- Holds a drone receiver's two short aerials in a V at the nose, between 60 and 90 degrees apart, so that one of them always has a good signal.
- Datum: on the front wall's flat outer face, midway between two M3 inserts at x = ±16.5.
- The wall ends 4.3 mm above the inserts. Over it, flush with its face, come the edge of the aluminium upper plate and the dome's brim, up to 8.1 mm above the inserts.
- Aerials: 3 mm thick, 42 mm long, with a 5 mm cap on the far end and a 1.1 mm lead out of the near end.
- The leads come through the wall in 3 mm holes at x = ±9.5, 0.5 mm above the inserts, and must not be pinched or show.
- The material round the aerials must let radio waves through.
- Loads are slight: wind, vibration, a knock in handling.
- Rain and sun. Two a year.

Metal would upset the aerials, so this is nylon. Two slanted holes over a hidden pocket would be awkward to mill; printed from PA12 powder they need no supports.

The block is 42 x 9 x 15 mm. Each aerial stands in a 3.4 mm hole that leans 33 degrees outward, which makes 66 degrees between them. The hole grips the foot over about 7 mm, with 0.2 mm of epoxy all round.

Below each foot a 2 mm hole lets the lead into a pocket in the block's back, 24 mm wide, 6.5 high and 7 deep. It covers both holes in the wall, so the leads turn there unseen, and 2 mm of nylon stays in front of them.

Two M3 screws pass through the full 9 mm, outside the pocket, so they clamp on solid material. The front edges have a 1 mm chamfer.

The model, in build123d:

```python
"""Aerial block. Holds the receiver's two aerials in a V; its back lies on the front wall.
Origin in the middle of the back's lower edge, 3.5 mm below the brief's datum; the front faces -Y."""

from build123d import *

UP = (Align.CENTER, Align.CENTER, Align.MIN)
SIDES = (-1, 1)
M3_CLEAR = 3.4
BOND = 0.2  # glue gap, on each side
AERIAL_BLOCK = (42, 9, 15)
AERIAL_SCREW_X = 16.5
AERIAL_SCREW_Z = 3.5
STUB_D = 3
STUB_SPLAY = 33
STUB_X = 13
STUB_Z = 9
COAX_X = 9.5


def stub_place(side):
    return Pos(side * STUB_X, -AERIAL_BLOCK[1] / 2, STUB_Z) * Rot(0, side * STUB_SPLAY, 0)


_, deep, high = AERIAL_BLOCK
with BuildPart() as block:
    Box(*AERIAL_BLOCK, align=(Align.CENTER, Align.MAX, Align.MIN))
    chamfer(block.faces().sort_by(Axis.Y)[0].edges(), 1)
    with Locations((0, 0, 1.5)):
        Box(2 * COAX_X + 5, 2 * deep - 4, STUB_Z - 2.5, align=UP, mode=Mode.SUBTRACT)  # room for the leads
    with Locations([stub_place(s) for s in SIDES]):
        Cylinder(STUB_D / 2 + BOND, high, align=UP, mode=Mode.SUBTRACT)
        Cylinder(1, 8, mode=Mode.SUBTRACT)
    with Locations(Plane.XZ.offset(deep)):
        with Locations([(s * AERIAL_SCREW_X, AERIAL_SCREW_Z) for s in SIDES]):
            Hole(M3_CLEAR / 2)

result = block.part
```
